On deck, an underwater vehicle carries a flashing beacon of glass, 50 mm in diameter and 79 mm tall, which needs protection from ropes without losing its light. Two equal guards cross over it at right angles, eight a year in all. Each stands in a pair of 5.8 mm holes in the beacon's base, 62 mm apart across the beacon's axis. One pair is 12 mm deep and the other 17.5 mm, so that the guards pass one above the other. M4 set screws press on them from the side, 6 mm below the rim. A slack line may drag across the top with about 50 N. The base's rim is level with the foot of the glass, and everything is washed by the sea.

Thin wire hides least of the flash, so each guard is a plain U of 5 mm round 316 stainless, bent once on a 31 mm radius. Stainless needs no paint, which the set screws would break through.

The legs are 62 mm apart on centre, which leaves 3.5 mm between wire and glass. The crown's centre line is 105 mm above the ends. In the shallow holes it stands 93 mm above the rim; in the deeper ones 87.5 mm, so the lower wire still clears the glass by 6 mm and the upper wire by 0.5 mm. The holes' depths make that difference, and both guards are the same piece.

If 50 N drags across the crown, each leg's root sees at most 50 × 93/2 = 2.3 N m, about 190 MPa, just under the yield of soft 316. A harder pull bends the wire, and a new one slips in after two set screws are loosened, or four for the lower wire, since the upper one must come off first.

The part in FreeCAD (millimetres):

```python
"""Strobe cage wire. Its ends stand on z = 0; the base's rim is at z = 12 in the shallow holes and at z = 17.5 in the deeper ones."""

import FreeCAD as App
import Part
from FreeCAD import Vector

STROBE = (52, 76, 105, 93)
CAGE_WIRE = 5
CAGE_SINK = 12
CAGE_INSET = 7


def cage_span(beacon):
    return beacon[1] - 2 * CAGE_INSET


beacon = STROBE
span = cage_span(beacon)
height = beacon[3] + CAGE_SINK
rod = CAGE_WIRE

straight = height - span / 2
legs = [Part.makeCylinder(rod / 2, straight, Vector(0, y, 0)) for y in (-span / 2, span / 2)]

section = Part.Face(Part.Wire(Part.makeCircle(rod / 2, Vector(0, -span / 2, straight), Vector(0, 0, 1))))
bow = section.revolve(Vector(0, 0, straight), Vector(-1, 0, 0), 180)

result = bow.multiFuse(legs).removeSplitter()
Part.show(result)
```
